Two of these, joined at the middle plane, make the shell of a track roller that carries a crawler on its chain. We build 4,800 halves a year.

All distances run outward from the middle plane. The chain's rail lies between 20 and 60 mm. It is 40 mm wide at the middle of a link, but near each joint only 19 mm bears, from 20 to 39 or from 41 to 60. Its surface passes 60 mm from the roller's axis. The shell must keep the chain from wandering sideways. Link bosses stand out to 64 mm and come no nearer to the axis than 79.

Inside, a bush of 58 mm is pressed in from 9 to 41; its 66 mm flange ends at 45. A seal ring of 82 mm sits from 46 to 56. A standing cover of 94 mm begins at 57, and a fixed plate at 82. Oil is stored between the bushes.

One half may see 24.5 kN from the rail and 20 kN sideways, in grit.

At 24.5 kN the rail, where it is only 19 mm wide, presses on a 120 mm tread with about 890 MPa, so the surface must be hard. C45 can be forged, welded and then hardened. Forging also suits 4,800 a year and gives the flange and waist their rough shape.

The tread reaches 62 mm out, 2 mm past the rail. There a 144 mm flange rises 12 mm to hold the chain and stays 7 mm clear of the bosses. Between the treads the shell narrows to 88 mm, which saves steel and puts the joint away from the rail. A 4 mm bevel at the joint takes the weld.

The seats are turned in steps that open outward, so bush, seal and cover all enter from the end. The cover gets 1 mm all round. A 68 mm room at the middle holds the oil.

The model, in FreeCAD:

```python
"""Bottom roller half."""

import math

import FreeCAD as App
import Part
from FreeCAD import Vector

ROLLER_D, ROLLER_FLANGE_D, ROLLER_WAIST_D = 120, 144, 88
TREAD_FROM, TREAD_TO, SHELL_HALF = 20, 62, 74


class Bearing:
    """The diameters inside a wheel. Side load runs from the shell through a bush's flange onto the collar, and presses the bush into its seat."""

    def __init__(self, bush, flange, seal, cover, oil_room):
        self.bush = bush
        self.flange = flange
        self.seal = seal  # floating face seal, whose bore clears the collar by 1
        self.cover = cover
        self.oil_room = oil_room


HEAVY = Bearing(bush=58, flange=66, seal=82, cover=94, oil_room=68)  # bottom rollers and idlers
BUSH_END = 45
BUSH_FLANGE_T = 4
OIL_ROOM_HALF = 9
SEAL_H, SEAL_FACE = 10, 56


def round_corner(before, corner, after, r):
    """Start, middle and end of the arc that rounds a corner."""
    back = (before - corner).normalize()
    ahead = (after - corner).normalize()
    half_angle = back.getAngle(ahead) / 2
    reach = r / math.tan(half_angle)
    middle = (back + ahead).normalize() * (r / math.sin(half_angle) - r)
    return [corner + back * reach, corner + middle, corner + ahead * reach]


def outline(points):
    """A face through corners (x, y); a third number rounds that corner."""
    corners = [Vector(p[0], p[1], 0) for p in points]
    stops = []
    for i, p in enumerate(points):
        if len(p) == 3:
            stops.append(round_corner(corners[i - 1], corners[i], corners[(i + 1) % len(corners)], p[2]))
        else:
            stops.append([corners[i]])

    edges = []
    for i, stop in enumerate(stops):
        edges.append(Part.LineSegment(stops[i - 1][-1], stop[0]).toShape())
        if len(stop) == 3:
            edges.append(Part.Arc(*stop).toShape())
    return Part.Face(Part.Wire(edges))


def half_section(points):
    """A face of (radius, height) corners, to be revolved about Z."""
    return outline(points).rotated(Vector(0, 0, 0), Vector(1, 0, 0), 90)


def shell_outside(tread_d, flange_d, waist_d):
    """From the weld's bevel at the waist to the flange's end face."""
    tread, flange, waist = tread_d / 2, flange_d / 2, waist_d / 2
    return [(waist - 4, 0), (waist, 4), (waist, TREAD_FROM - 8, 3), (tread, TREAD_FROM - 2, 2), (tread, TREAD_TO, 2), (flange, TREAD_TO + 3, 2), (flange, SHELL_HALF - 1), (flange - 1, SHELL_HALF)]


SEAL_FLOOR = SEAL_FACE - SEAL_H
BUSH_STOP = BUSH_END - BUSH_FLANGE_T


def cover_room(bearing):
    return [(bearing.cover / 2 + 1, SHELL_HALF), (bearing.cover / 2 + 1, SEAL_FACE, 0.5)]


def seats_inside(bearing):
    """The seats of seal and bush in a roller or idler, from the end inward"""
    seal, room, bush = bearing.seal / 2, bearing.flange / 2 + 1, bearing.bush / 2
    return [(seal + 0.5, SEAL_FACE), (seal, SEAL_FACE - 0.5), (seal, SEAL_FLOOR, 0.5), (room, SEAL_FLOOR), (room, BUSH_STOP, 0.5), (bush + 0.5, BUSH_STOP), (bush, BUSH_STOP - 0.5)]


def oil_room(bearing):
    return [(bearing.bush / 2, OIL_ROOM_HALF), (bearing.oil_room / 2, OIL_ROOM_HALF, 0.5), (bearing.oil_room / 2, 0)]


BOTTOM_SHELL = (HEAVY, ROLLER_D, ROLLER_FLANGE_D, ROLLER_WAIST_D)


def make_shell_half(bearing, *sizes):
    section = half_section(shell_outside(*sizes) + cover_room(bearing) + seats_inside(bearing) + oil_room(bearing))
    return section.revolve(Vector(0, 0, 0), Vector(0, 0, 1), 360)


result = make_shell_half(*BOTTOM_SHELL)
Part.show(result)
```
